Needed: the piston rod of the cylinder that lifts a rock breaker's boom. Bore 100, gland for a 55 rod, 40 cylinders a year.

Lengths count from the base pin. Fully closed, the pins are 1,531 apart. The piston then rests on the barrel's floor at 86. It is 75 long, takes the rod 22 deep and is held by an M20 screw that reaches 38 into the rod. At the other end an eye is welded on, with its flat 46 from its own pin. Fully open, the pins are 2,066 apart.

The rod pushes with 126 kN and is pulled with up to 137 kN. An outside load can press on it with up to 196 kN before the cylinder's holding valve opens at 250 bar. The gland's seals are pushed over the piston end at assembly. Stone dust settles on the rod outdoors.

The length follows from the closed cylinder: 1,531 - 46 - 86 - 75 + 22 = 1,346 mm.

I use C45 bar, turned, then ground and hard-chromed, because the surface has to run in seals under dust. The diameter is 54.9, which leaves 0.1 in the gland. As a plain column over 2,066 mm it buckles at 217 kN, against a load of up to 196: only 1.1 times. The barrel, 114 outside, stiffens the first 1,030 of that length. Counted in, it raises the buckling load to about 340 kN, or 1.7 times.

At the piston end the M20 thread is 46 deep, so the screw clamps before it bottoms. The same end has a lead-in that takes 2.5 off the radius at 30 degrees, so that it slides through the seals without cutting them.

The eye's end has a 12 mm bevel at 45 degrees. It lets the weld reach well into the section, since a shallow fillet round the edge would have to carry the whole pull. C45 needs preheating there.

The model, in FreeCAD:

```python
"""Boom rod. Z = 0 is its piston end, 139 from the base pin when the cylinder is closed; Z runs toward the eye."""

import math
import FreeCAD as App
import Part
from FreeCAD import Vector

FOOT_PIN = Vector(-60, 1110, 0)
BOOM_ANGLE = 24.7
BOOM_RANGE = (-25, 50)
LIFT_BASE, LIFT_END = Vector(290, 845, 0), Vector(1843, 82, 0)  # boom cylinder: on the turret, on the boom
ROD_D, FLAT = 55, 46
CAP_L = 32
CAP_SPIGOT = 8
ROD_BEVEL = 12
ROD_PLAY = 0.1
PISTON_L = 75
PISTON_SOCKET = 22
THREAD_D, PITCH = 20, 2.5
ROD_THREAD_L = 46
ROD_LEAD = 2.5
ROD_LEAD_ANGLE = 30
Z = Vector(0, 0, 1)


def turned(profile):
    """A solid of revolution about Z, from its half section (r, z)."""
    points = [Vector(r, 0, z) for r, z in profile]
    face = Part.Face(Part.makePolygon(points + points[:1]))
    return face.revolve(Vector(0, 0, 0), Z, 360)


def span(angle=0):
    end = FOOT_PIN + App.Rotation(Z, BOOM_ANGLE + angle).multVec(LIFT_END)
    return (end - LIFT_BASE).Length


closed = math.floor(min(span(a) for a in BOOM_RANGE))
floor_at = FLAT + CAP_L + CAP_SPIGOT
length = closed - FLAT - floor_at - PISTON_L + PISTON_SOCKET

ROD_LEAD_L = ROD_LEAD / math.tan(math.radians(ROD_LEAD_ANGLE))
r = (ROD_D - ROD_PLAY) / 2
rod = turned([(0, 0), (r - ROD_LEAD, 0), (r, ROD_LEAD_L), (r, length - ROD_BEVEL), (r - ROD_BEVEL, length), (0, length)])

# The room that drill and tap take
drill_d = THREAD_D - PITCH
depth = ROD_THREAD_L + 2 * PITCH
hole = turned([
    (0, -2),
    (THREAD_D / 2, -2),
    (THREAD_D / 2, ROD_THREAD_L),
    (drill_d / 2, ROD_THREAD_L),
    (drill_d / 2, depth),
    (0, depth + 0.3 * drill_d),
])

result = rod.cut(hole)
Part.show(result)
```
